Motor side of a spur pair that bends a robot's wrist. Datum is the motor's flange face.

- Motor shaft: 24 mm across, shoulder at 7, end at 65 with an M8 thread, key 8 wide and 3 proud.
- Mating wheel: 55 teeth, module 2, 20°, from 41 to 55, on an axis 98 away.
- On the wheel's axis there is also a wheel 102 across from 23 to 37, and one 126 across from 59 to 73. Each turns at its own speed.

Crews change this motor with the pinion on its shaft. It leaves backward through a bore of 110, past the 102 wheel, without anything else being removed. Replacement motors vary a little in how the key sits. The pair runs in grease at up to 3000 rpm and 36 N m. Make it for 300 robots a year, one in each.

On 98 mm centres a 55-tooth wheel of module 2 needs 43 teeth here. The tips measure 90, which passes the bore of 110 and clears the 102 wheel by 98 - 51 - 45 = 2 mm.

The teeth end 55 mm from the flange, but the shaft goes on to 65. A pinion that stopped at its teeth could not be clamped by a washer on the shaft's end. So it has a hub on both sides: 34 mm back to the shoulder and 16 mm forward, which ends 6 past the shaft. Both hubs are 38 across, and the forward one clears the 126 wheel by 16.

A keyway 0.12 over the key's width accepts any motor, and the end clamp takes up the play.

Peak tooth load is 36 / 0.043 = 840 N on a face of 14 mm. 16MnCr5, hobbed, case-hardened and ground, gives the teeth a hard flank.

The part in build123d (millimetres):

```python
"""Middle pinion. z = 0 is the front end of its teeth, 55 from the motor's flange, and z points back toward the motor."""

import math
from typing import NamedTuple
from build123d import *

def polar(radius, angle):
    return radius * math.cos(math.radians(angle)), radius * math.sin(math.radians(angle))


def ring(radius, count, start=0):
    return [polar(radius, start + 360 * k / count) for k in range(count)]


def above(z, x=0, y=0):
    return Plane((x, y, z), (1, 0, 0), (0, 0, 1))


def flipped(face):
    return Plane(face.origin, face.x_dir, -face.z_dir)


NOSE_ANGLE = 20
SLIP = 0.04  # off the diameter of a spigot, whose seat is H7
PRESS = 0.02  # on the diameter of a pressed seat
FREE_KEY = 0.12  # on the width of the keyway of a pinion that is clamped on its shaft
BACKLASH = 0.06  # of the module


class Thread(NamedTuple):
    pitch: float
    tap_drill: float
    clearance: float
    head: float
    key: float
    counterbore: float


METRIC = {  # ISO 261 coarse threads, ISO 273 holes, ISO 4762 heads
    3: Thread(0.5, 2.5, 3.4, 5.5, 2.5, 6.5),
    4: Thread(0.7, 3.3, 4.5, 7, 3, 8),
    6: Thread(1, 5, 6.6, 10, 5, 11),
    8: Thread(1.25, 6.8, 9, 13, 6, 14),
    10: Thread(1.5, 8.5, 11, 16, 8, 18),
    12: Thread(1.75, 10.2, 13.5, 18, 10, 20),
    16: Thread(2, 14, 17.5, 24, 14, 26),
}


class Holes(NamedTuple):
    """Drilled holes in a face. They may be tapped, reamed, flat-bottomed or counterbored (sink: diameter, depth)."""

    on: Plane
    spots: list
    d: float
    depth: float
    through: bool = False
    tap: float = 0
    tap_depth: float = 0
    pitch: float = 0
    ream: bool = False
    flat: bool = False
    sink: tuple = ()

    def mouths(self, depth=0):
        """Its edges in a face that lies so far below its own."""
        return Mouths(self.on.offset(-depth), self.spots, self.sink[0] if self.sink else self.tap or self.d)

    def exits(self):
        """Its edges where it comes through."""
        return Mouths(flipped(self.on.offset(-self.depth)), [(x, -y) for x, y in self.spots], self.tap or self.d)


def tapped(on, spots, size, depth, through=False, pitch=0):
    """Tapped holes; a blind one is drilled three pitches deeper than its thread."""
    drill, pitch = (size - pitch, pitch) if pitch else (METRIC[size].tap_drill, METRIC[size].pitch)
    return Holes(on, spots, drill, depth if through else depth + 3 * pitch, through, size, depth, pitch)


class Mouths(NamedTuple):
    """The broken edges of holes in a face."""

    on: Plane
    spots: list
    d: float


class Bolts(NamedTuple):
    """Socket cap screws whose heads bear on a face, and the holes that they need. grip is the clamped thickness."""

    size: int
    length: float
    head: Plane
    spots: list
    grip: float

    def clear(self, sunk=0):
        thread = METRIC[self.size]
        return Holes(self.head.offset(sunk), self.spots, thread.clearance, self.grip + sunk, True, sink=(thread.counterbore, sunk) if sunk else ())

    def tapped(self, through=0):
        depth = through or math.ceil(self.length - self.grip + 1.5 * METRIC[self.size].pitch)
        return tapped(self.head.offset(-self.grip), self.spots, self.size, depth, bool(through))

    def seen_from(self, face):
        """The same screws in the coordinates of a piece that stands on that face."""
        return self._replace(head=Plane(face.location.inverse() * self.head.location))

    def places(self):
        return [self.head.location * Pos(*spot) for spot in self.spots]


class Round(NamedTuple):
    """A turned piece along Z from start: steps are (diameter, end); grooves, and undercuts in the bore, are (diameter, from, to).
    nose is (z, diameter): the end that leads a seal's lip on. cove is (z, radius): the rounded corner of a shoulder."""

    start: float
    outside: list
    inside: list = ()
    grooves: list = ()
    edge: float = 0.5
    undercuts: list = ()
    nose: tuple = (None, 0)
    cove: tuple = (None, 0)

    @property
    def end(self):
        return self.outside[-1][1]

    def contour(self, inner=False):
        """(radius, z) along the outside or the bore, with every outer corner chamfered."""
        steps, way = (self.inside or [(0, self.end)], -1) if inner else (self.outside, 1)
        points, begin = [], self.start
        for k, (d, end) in enumerate(steps):
            drops = [way * (d - steps[n][0]) / 2 if 0 <= n < len(steps) else math.inf for n in (k - 1, k + 1)]
            cuts = [(self.edge, self.edge) if d and drop > 2 * self.edge else (0, 0) for drop in drops]
            if self.nose[0] in (begin, end) and not inner:
                drop = (d - self.nose[1]) / 2
                cuts[self.nose[0] == end] = drop, drop / math.tan(math.radians(NOSE_ANGLE))
            (rise, first), (fall, last) = cuts
            points += [(d / 2 - way * rise, begin)] * bool(first) + [(d / 2, begin + first), (d / 2, end - last)] + [(d / 2 - way * fall, end)] * bool(last)
            begin = end
        return points


class Key(NamedTuple):
    """A parallel key, DIN 6885 A, on the +X side of a shaft; z is its middle, and play its room in the hub."""

    shaft: float
    z: float
    length: float
    width: float
    height: float
    sunk: float
    play: float = SLIP

    @property
    def floor(self):
        return self.shaft / 2 - self.sunk

    @property
    def seat(self):
        """Its P9 seat in the shaft."""
        return self._replace(width=self.width - PRESS)

    @property
    def roof(self):
        return self.floor + self.height + 0.3


class Gear(NamedTuple):
    """Involute teeth of 20 degrees, of a spur gear or a spline, from z = 0 to width."""

    module: float
    teeth: int
    width: float

    @property
    def tip(self):
        return self.module * (self.teeth + 2)

    @property
    def root(self):
        return self.module * (self.teeth - 2.5)

    @property
    def socket(self):
        """Bore and root diameter of the splined socket that it slides into."""
        return round(self.module * (self.teeth - 1.8), 1), self.module * (self.teeth + 2.4)

    @property
    def backlash(self):
        return BACKLASH * self.module

    def meshing(self, mate, toward=0, phase=0):
        """The angle of the mate's first tooth, when it lies toward an angle from this gear, whose own is at phase."""
        return (toward + 180 + ((toward - phase) * self.teeth + 180) / mate.teeth) % (360 / mate.teeth)


def turned_section(shape):
    with BuildSketch(Plane.XZ) as sketch:
        with BuildLine():
            Polyline(shape.contour() + shape.contour(inner=True)[::-1], close=True)
        make_face()
        if shape.cove[1]:
            fillet(sketch.vertices().filter_by(lambda corner: abs(corner.Y - shape.cove[0]) < 1e-6).sort_by(Axis.X)[0], shape.cove[1])
        for d, begin, end in shape.grooves:
            with Locations((d / 2, begin)):
                Rectangle(d, end - begin, align=Align.MIN, mode=Mode.SUBTRACT)
        for d, begin, end in shape.undercuts:
            with Locations((0, begin)):
                Rectangle(d / 2, end - begin, align=Align.MIN, mode=Mode.SUBTRACT)
    return sketch.sketch


def block(low, high, mode=Mode.ADD):
    with Locations(low):
        Box(*(b - a for a, b in zip(low, high)), align=Align.MIN, mode=mode)


class Plug(NamedTuple):
    """An angled round plug that screws onto a motor's socket."""

    thread: float
    pitch: float
    d: float
    axis: float
    reach: float


class Motor(NamedTuple):
    """An AC servo motor with brake and absolute encoder. Its flange face is z = 0, and its shaft points to +z."""

    frame: float
    length: float
    spigot: float
    pilot: float
    flange: float
    bolt_circle: float
    bolt: int
    shaft: float
    shaft_length: float
    key: Key
    power: Plug
    grams: float

    @property
    def shoulder(self):
        """Where a pinion stops on its shaft."""
        return math.ceil(self.pilot) + 1

    @property
    def pinion_key(self):
        return self.key._replace(play=FREE_KEY)

    @property
    def shaft_thread(self):
        """DIN 332 D, in the end of its shaft."""
        return tapped(above(self.shaft_length), [(0, 0)], self.bolt, math.ceil(2.3 * self.bolt))

    @property
    def room(self):
        return self.frame - 20

    @property
    def magnets(self):
        return self.frame / 2

    @property
    def bearing(self):
        return 2 * self.shaft + 2

    @property
    def o_ring(self):
        return round(self.spigot) + 6

    def span(self, front, rear):
        """From and to in z, for two shares of the length."""
        return -rear * self.length, -front * self.length

    def bolts(self, mount, length):
        """mount is the face that the motor stands on."""
        return Bolts(self.bolt, length, mount.offset(self.flange), ring(self.bolt_circle / 2, 4, 45), self.flange)


SMALL_PLUG = Plug(23, 1, 28, 20, 42)
WRIST_MOTOR = Motor(130, 225, 110, 6, 12, 145, 8, 24, 65, Key(24, 37, 50, 8, 7, 4), SMALL_PLUG, 11500)  # 2.5 kW, 12 N m, 36 N m peak
BOX_REAR = 116
PAIR_MODULE = 2
PAIR_WIDTH = 14
SHAFT_PINIONS = {axis: Gear(PAIR_MODULE, teeth, PAIR_WIDTH) for axis, teeth in ((4, 37), (5, 43), (6, 49))}
WHEEL_AT = {4: 175, 5: 157, 6: 139}
PINION_HUB = 38
PINION_RIM = {axis: x - BOX_REAR - WRIST_MOTOR.shoulder for axis, x in WHEEL_AT.items()}
PINION_LENGTH = PINION_RIM[5] + PINION_RIM[6] + PAIR_WIDTH
PINION_END = PINION_LENGTH - PINION_RIM[6]
MIDDLE_PINION, WRIST_PINION = (Round(-PINION_RIM[6], [(PINION_HUB, 0), (SHAFT_PINIONS[axis].tip, PAIR_WIDTH), (PINION_HUB, PINION_END)], [(WRIST_MOTOR.shaft, PINION_END)]) for axis in (5, 6))


def turn(shape):
    revolve(turned_section(shape), Axis.Z)


def keyway(key, begin, end, sides=1):
    half = (key.width + key.play) / 2
    block((-key.roof * (sides - 1), -half, begin - 1), (key.roof, half, end + 1), Mode.SUBTRACT)


def half_tooth(module, teeth, radius):
    """Half the angle that an involute tooth takes at a radius, less its share of the backlash."""
    pitch_radius, pressure = module * teeth / 2, math.radians(20)
    flank = math.acos(min(1, pitch_radius * math.cos(pressure) / radius))
    involute = lambda angle: math.tan(angle) - angle
    return math.degrees((math.pi / 2 - BACKLASH) * module / (2 * pitch_radius) + involute(pressure) - involute(flank))


def cut_teeth(gear, begin):
    module, radius, pitch = gear.module, gear.module * gear.teeth / 2, 360 / gear.teeth
    root, foot = radius - 1.25 * module, max(radius - 0.9 * module, radius * math.cos(math.radians(20)))
    flank = [(r, half_tooth(module, gear.teeth, r)) for r in (foot, radius + module / 4, radius + 1.2 * module)]
    floor = flank[0][1] + math.degrees(0.2 * module / root)
    with BuildSketch() as gap:
        with BuildLine():
            for side in (lambda angle: angle, lambda angle: pitch - angle):
                Line(polar(root, side(floor)), polar(foot, side(flank[0][1])))
                ThreePointArc(*(polar(r, side(angle)) for r, angle in flank))
            for r, angle in ((root, floor), flank[-1]):
                Line(polar(r, angle), polar(r, pitch - angle))
        make_face()
    with BuildSketch(above(begin - 1)) as gaps:
        with PolarLocations(0, gear.teeth):
            add(gap.sketch)
    extrude(gaps.sketch, gear.width + 2, mode=Mode.SUBTRACT)


def rim(gear, blank):
    """Where a blank's teeth begin."""
    return next(end for d, end in blank.outside if d == gear.tip) - gear.width


gear = SHAFT_PINIONS[5]
blank = MIDDLE_PINION
key = WRIST_MOTOR.pinion_key
keyways = 1

with BuildPart() as wheel:
    turn(blank)
    keyway(key, blank.start, blank.end, keyways)
    cut_teeth(gear, rim(gear, blank))

result = wheel.part
```
